- Floor of a two-bin squirrel feeder that hangs outdoors. It carries the food and lets rainwater out. 5,000 a year.
- Datum: middle of the underside's front edge; x right, y back, z up. The top face is at z = 15.
- Side walls: inner faces at x = ±100, from y = 0 to 108. Each is 15 mm thick, with a hole for a 3 × 35 mm screw at y = 61.5, z = 7.5, and is also glued to the floor's end with waterproof wood glue.
- Divider: 15 mm thick, stands on the top at x = 0. It has pilots for 3 × 35 mm screws at y = 30 and 85.
- Back board: front face at y = 108, free to move up and down.
- Folding platform: its rear edge stops against the floor's front. Two hinges have pins at y = 0, z = 17, centred on x = ±53.75. Their 1 mm leaves have holes 9.5, 11 and 9.5 mm behind the pin, 20 mm apart, for 3 × 12 mm screws.
- Loads: 50 N of food in one bin; 10 N on the platform, 105 mm out.

The floor has to hold food, drain, and act as the platform's stop.

- It is a pine board of 200 × 108 × 15 mm, sawn to length with the grain running from wall to wall, so that length hardly changes in the wet.
- The front edge stays square, because the platform's rear edge bears on it.
- The platform load pulls 10 × 105 / 17 = 62 N on the hinges, or 21 N on each of three screws if one hinge takes it all. Their 2 mm pilots are 11.5 mm deep and leave 3.5 mm of wood below.
- Each bin has four 6 mm drains in a 50 mm square. Very small seed can fall through them.
- The divider's two screws come from below, in countersunk 3.5 mm holes.
- Each end has one 2 mm pilot, 21 mm deep, for the 20 mm of screw that passes the wall.
- Nothing joins the floor to the back board.

Drains and hinge pilots are drilled on the router, the other holes in a jig.

The part in CadQuery (millimetres):

```python
"""Floor. Origin: middle of the underside's front edge."""

import cadquery as cq

BOARD = 15
WIDTH = 230
DEPTH = 108
FLOOR_L = WIDTH - 2 * BOARD
BIN_W = (FLOOR_L - BOARD) / 2
BIN_X = (BIN_W + BOARD) / 2
DRAIN_D = 6
DRAIN_PITCH = 50  # four drains in a square in each bin
DRAIN_Y = 65  # middle of that square
DRAINS = [(x + i * DRAIN_PITCH / 2, DRAIN_Y + j * DRAIN_PITCH / 2)
          for x in (-BIN_X, BIN_X) for i in (-1, 1) for j in (-1, 1)]
PLATFORM_HINGE_HOLES = [(-20, 9.5), (0, 11), (20, 9.5)]
HINGE_PILOT_D, HINGE_PILOT_DEPTH = 2, 11.5
BODY_SCREW_D = 3
BODY_PILOT_D, BODY_PILOT_DEPTH = 2, 21
CLEAR_D = 3.5
SINK_D = 2 * BODY_SCREW_D
SIDE_SCREW_Y = (DEPTH + BOARD) / 2
DIVIDER_SCREW_Y = (30, 85)
PLATFORM_PILOTS = [(x + u, v) for x in (-BIN_X, BIN_X) for u, v in PLATFORM_HINGE_HOLES]
LEFT = cq.Workplane("ZY", origin=(-FLOOR_L / 2, 0, 0))
RIGHT = cq.Workplane("YZ", origin=(FLOOR_L / 2, 0, 0))
UNDER = cq.Workplane("YX")
TOP = cq.Workplane("XY", origin=(0, 0, BOARD))

floor = (
    cq.Workplane("XY")
    .box(FLOOR_L, DEPTH, BOARD, centered=(True, False, False))
    .copyWorkplane(TOP)
    .pushPoints(DRAINS)
    .hole(DRAIN_D)
    .pushPoints(PLATFORM_PILOTS)
    .hole(HINGE_PILOT_D, HINGE_PILOT_DEPTH)
    .copyWorkplane(UNDER)
    .pushPoints([(y, 0) for y in DIVIDER_SCREW_Y])
    .cskHole(CLEAR_D, SINK_D, 90)
    .copyWorkplane(LEFT)
    .pushPoints([(BOARD / 2, SIDE_SCREW_Y)])
    .hole(BODY_PILOT_D, BODY_PILOT_DEPTH)
    .copyWorkplane(RIGHT)
    .pushPoints([(SIDE_SCREW_Y, BOARD / 2)])
    .hole(BODY_PILOT_D, BODY_PILOT_DEPTH)
)

result = floor
```
